Two massage rollers, one for each foot, turn side by side on this axle. It must stay still itself, neither turning nor sliding.

Measured from the centre of the frame, a 16 mm middle board has a 5.1 mm through hole for it. Clear spans of 110 mm follow on both sides. Beyond them, each outer board has a blind socket 5.1 mm across and 12 mm deep, with its mouth opened to 7 mm. The rollers are wooden, 108 mm long, with a 5.8 mm bore.

Each roller may carry 300 N, both at once, and the axle must not stay bent. During assembly it is pushed through the middle board, and its free ends then have to find the outer sockets, up to 0.9 mm off line. Damp feet are normal. We need 210,000 a year.

The holes call for 5 mm stock, so the question is whether that is strong enough. I take the load as spread along each span, with the outer ends free to tilt: 300 x 110 / 8 = 4,125 N mm. On a section modulus of 12.3 mm3 that is 336 MPa. Cold-drawn 304 stainless wire has a proof stress of 400 MPa, so it holds, and it resists damp. Annealed wire, at about 230 MPa, would not pass this sum.

The socket floors are 260 mm apart. I cut the wire to 259 mm, which leaves 0.5 mm at each end, so the length never holds the boards open. A 0.5 mm chamfer brings the tip down to 4 mm. It then enters a 7 mm mouth up to 1.5 mm off line, and it doesn't scrape the rollers' bores.

The wire is straightened, cut and chamfered, with no steps. The drawn surface is smooth enough for the rollers to run on. Glue in the outer sockets keeps it still.

The part in OpenSCAD (millimetres):

```openscad
// Axle.

$fn = 96;

bay = 110;
board_t = 16;
socket_depth = 12;  // every blind hole of a side board
rod_d = 5;
end_room = 0.5;  // at each end
wire_chamfer = 0.5;  // at each end
rod_l = 2 * (bay + socket_depth - end_room) + board_t;

module axle() {
    rotate_extrude()
        polygon([
            [0, -rod_l / 2],
            [rod_d / 2 - wire_chamfer, -rod_l / 2],
            [rod_d / 2, -rod_l / 2 + wire_chamfer],
            [rod_d / 2, rod_l / 2 - wire_chamfer],
            [rod_d / 2 - wire_chamfer, rod_l / 2],
            [0, rod_l / 2]
        ]);
}

axle();
```
